A round floor robot of 3 kg runs into furniture at up to 0.28 m/s. Please design the buffer on its plastic front shell, which has to touch first and leave no mark.

Measure from the robot's centre on the floor, y forward, z up. The shell's face is a cone about the upright axis through (0, 5): radius 164.0 at z 15.5, shrinking by 0.016 mm for each mm of height. Its lower edge is at z 15.5. An infrared window starts at z 31 and must stay clear. The window's ends are at y 23 on both sides, and the buffer should end in line with them. The robot may be 370 mm across in all.

The springs behind the shell take about a tenth of the 0.12 J. Dry rooms, floor dust, daily knocks. 300,000 a year.

The buffer must give where plastic would scuff, so it is solid rubber. Were it to yield by 1 mm, the 0.11 J that the springs leave would mean a mean force of about 110 N, spread by a soft face instead of a hard edge.

It stands 2.2 mm proud of the shell and runs from z 16.5 to 28. That keeps it 1 mm above the shell's lower edge and 3 mm below the window. Including it, the robot is about 330 mm wide.

The strip is pressed in its curved shape from a charge of rubber, about 480 mm along the arc. A straight extrusion would try to spring open and peel at its ends. The back follows the shell's slight cone, so the adhesive film is even. The end corners, seen from the side, have a radius of 2 mm, and the outer edge has 0.8 mm all round. Left square across the ends, where it stands 2.2 mm proud, it could catch on furniture when the robot backs or turns, and start the strip peeling.

The part in CadQuery (millimetres):

```python
"""Rubber strip."""

import cadquery as cq

BUMPER_Y = 5
BUMPER_R = 164
BUMPER_FOOT = 15.5
WINDOW_Y = 23
RUBBER_Z, RUBBER_T = (16.5, 28), 2.2


def bumper_radius(z):
    return BUMPER_R - (z - BUMPER_FOOT) * 0.016


strip = (
    cq.Workplane("YZ", origin=(0, BUMPER_Y, 0))
    .polyline(
        [
            (-bumper_radius(RUBBER_Z[0]), RUBBER_Z[0]),
            (-(BUMPER_R + RUBBER_T), RUBBER_Z[0] + 0.3),
            (-(BUMPER_R + RUBBER_T - 0.2), RUBBER_Z[1] - 0.3),
            (-bumper_radius(RUBBER_Z[1]), RUBBER_Z[1]),
        ]
    )
    .close()
    .revolve(360, (0, 0, 0), (0, 1, 0))
)
strip = strip.intersect(
    cq.Workplane("XY", origin=(0, WINDOW_Y, 0)).box(400, 200, 40, centered=(True, False, False))
)

# the end corners, seen from the side
strip = strip.edges().filter(lambda e: e.Length() < 2 * RUBBER_T).fillet(2)

# the outer edge all round, so that the ends don't catch and peel
strip = (
    strip.faces("%CONE")
    .filter(lambda f: f.BoundingBox().zlen > 5)
    .faces(">Y")
    .edges()
    .fillet(0.8)
)

result = strip
```
